- The driven gear on a hollow shaft that works a robot's pitch axis. Peak torque 36 N m, both ways, up to 2090 rpm, in grease.
- Datum: the face of the shaft's ball bearing, a sealed 60/28, where this part stops; distances run toward the shaft's end.
- Shaft: 28 mm, ending at 38 mm, with an 8 × 5 key from 4 to 20 mm, 2.5 mm proud, and a groove for a 1.5 mm retaining ring starting at 34 mm.
- Pinion: module 2, 24 teeth, 20°, axis 70 mm away, meshing from 22 to 38 mm.
- A housing wall with a 46 mm opening reaches from 0 to 6 mm. Beyond it the room is 102 mm across.
- Another gear starts at 42 mm.
- The part must come off again in service.
- Yearly need: 400.

With 24 teeth on the pinion and 70 mm between axes, the wheel has 46 teeth. Its tip circle of 96 mm clears the room by 3 mm. It is turned from 42CrMo4 already tempered to 32 HRC, and hobbed last so that the teeth stay true.

A 40 mm hub passes the wall's opening with 3 mm all round and rests on the bearing's inner ring. It also gives the key its full length; over the keyway's corners 2.7 mm of metal is left.

Over its first 1 mm the hub is turned down to 33.5 mm. A sealed 60/28 allows a shoulder of about 34 mm; at its full width the hub would reach 3 mm further out all round, and could rub on the seal, which stands still. The keyway, whose corners lie 17.3 mm from the axis, cuts through this step and leaves no metal over it there. That does no harm: the rest of the step still rests on the inner ring, and the key starts only at 4 mm.

The retaining ring lies in a recess, 42 mm across and 4 mm deep, in the gear's end. The next gear is only 4 mm away, so a longer shaft end with its ring outside would leave almost no gap.

The shaft's seat grips the 28 mm bore lightly. Two M6 threads, 62 mm apart across the wheel, take a puller.

CAD program (CadQuery, mm):

```python
"""J4 wheel. The bearing's face, the brief's datum, lies at z = 71; z runs toward the shaft's end."""

import math
import cadquery as cq

KEY = {28: (8, 5, 2.5)}  # DIN 6885 by shaft: width, height, depth in the shaft


def polar(r, angle):
    return r * math.cos(math.radians(angle)), r * math.sin(math.radians(angle))


ELBOW_MODULE = 2
J4_TEETH = (24, 46)
GEAR_FACE = 16
J4_GEAR_X = 93
PIPE_D = 28
PIPE_BEARING_X = 71

WHEEL_RECESS = (42, 4)
HUB_D = 40
HUB_STEP = (33.5, 1)  # diameter and length of the hub's end, which keeps off the bearing's seal
WHEEL_END = J4_GEAR_X + GEAR_FACE
WHEEL_STOP = WHEEL_END - WHEEL_RECESS[1]

PRESSURE_ANGLE, BACKLASH = 20, 0.025  # backlash: taken off each tooth, in modules


def tooth_flank(module, teeth, thinning, depth=1.25, pressure=PRESSURE_ANGLE):
    """(radius, degrees from the tooth's middle) at the root, at the start of the involute, at the pitch circle and at the tip."""
    pitch = module * teeth / 2
    base, root = pitch * math.cos(math.radians(pressure)), pitch - depth * module

    def involute(r):
        angle = math.acos(min(base / r, 1))
        return math.tan(angle) - angle

    return [(r, math.degrees((math.pi / 2 - thinning) * module / 2 / pitch + involute(pitch) - involute(r))) for r in (root, max(base, root + 0.2 * module), pitch, pitch + module)]


def keyway_top(d):
    return d / 2 + KEY[d][1] - KEY[d][2] + 0.3


def toothed_disc(module, teeth, start, width):
    """A tooth points to +x."""
    flank, step = tooth_flank(module, teeth, BACKLASH), 360 / teeth
    outline = cq.Workplane("XY", origin=(0, 0, start))
    for k in range(teeth):
        rising, falling = ([polar(r, k * step + side * a) for r, a in flank] for side in (-1, 1))
        outline = outline.lineTo(*rising[0]) if k else outline.moveTo(*rising[0])
        outline = (
            outline.lineTo(*rising[1])
            .threePointArc(rising[2], rising[3])
            .lineTo(*falling[3])
            .threePointArc(falling[2], falling[1])
            .lineTo(*falling[0])
        )
    return outline.close().extrude(width)


hub_step_end = PIPE_BEARING_X + HUB_STEP[1]
hub = (
    cq.Workplane("XY", origin=(0, 0, PIPE_BEARING_X))
    .circle(HUB_STEP[0] / 2)
    .extrude(HUB_STEP[1])
    .union(cq.Workplane("XY", origin=(0, 0, hub_step_end)).circle(HUB_D / 2).extrude(J4_GEAR_X - hub_step_end))
)

bore = (
    cq.Workplane("XZ")
    .polyline([
        (0, PIPE_BEARING_X),
        (PIPE_D / 2 + 0.5, PIPE_BEARING_X),
        (PIPE_D / 2, PIPE_BEARING_X + 0.5),
        (PIPE_D / 2, WHEEL_STOP),
        (WHEEL_RECESS[0] / 2, WHEEL_STOP),
        (WHEEL_RECESS[0] / 2, WHEEL_END - 0.5),
        (WHEEL_RECESS[0] / 2 + 0.5, WHEEL_END),
        (0, WHEEL_END),
    ])
    .close()
    .revolve(360, (0, 0, 0), (0, 1, 0))
)

puller_holes = (
    cq.Workplane("XY", origin=(0, 0, WHEEL_END))
    .pushPoints([(0, 31), (0, -31)])
    .circle(6 / 2)
    .extrude(-GEAR_FACE)
)

# The keyway points to +x
keyway = cq.Workplane("XY").box(keyway_top(PIPE_D), KEY[PIPE_D][0], 400, centered=(False, True, True))

result = (
    toothed_disc(ELBOW_MODULE, J4_TEETH[1], J4_GEAR_X, GEAR_FACE)
    .union(hub)
    .cut(bore)
    .cut(puller_holes)
    .cut(keyway)
)
```
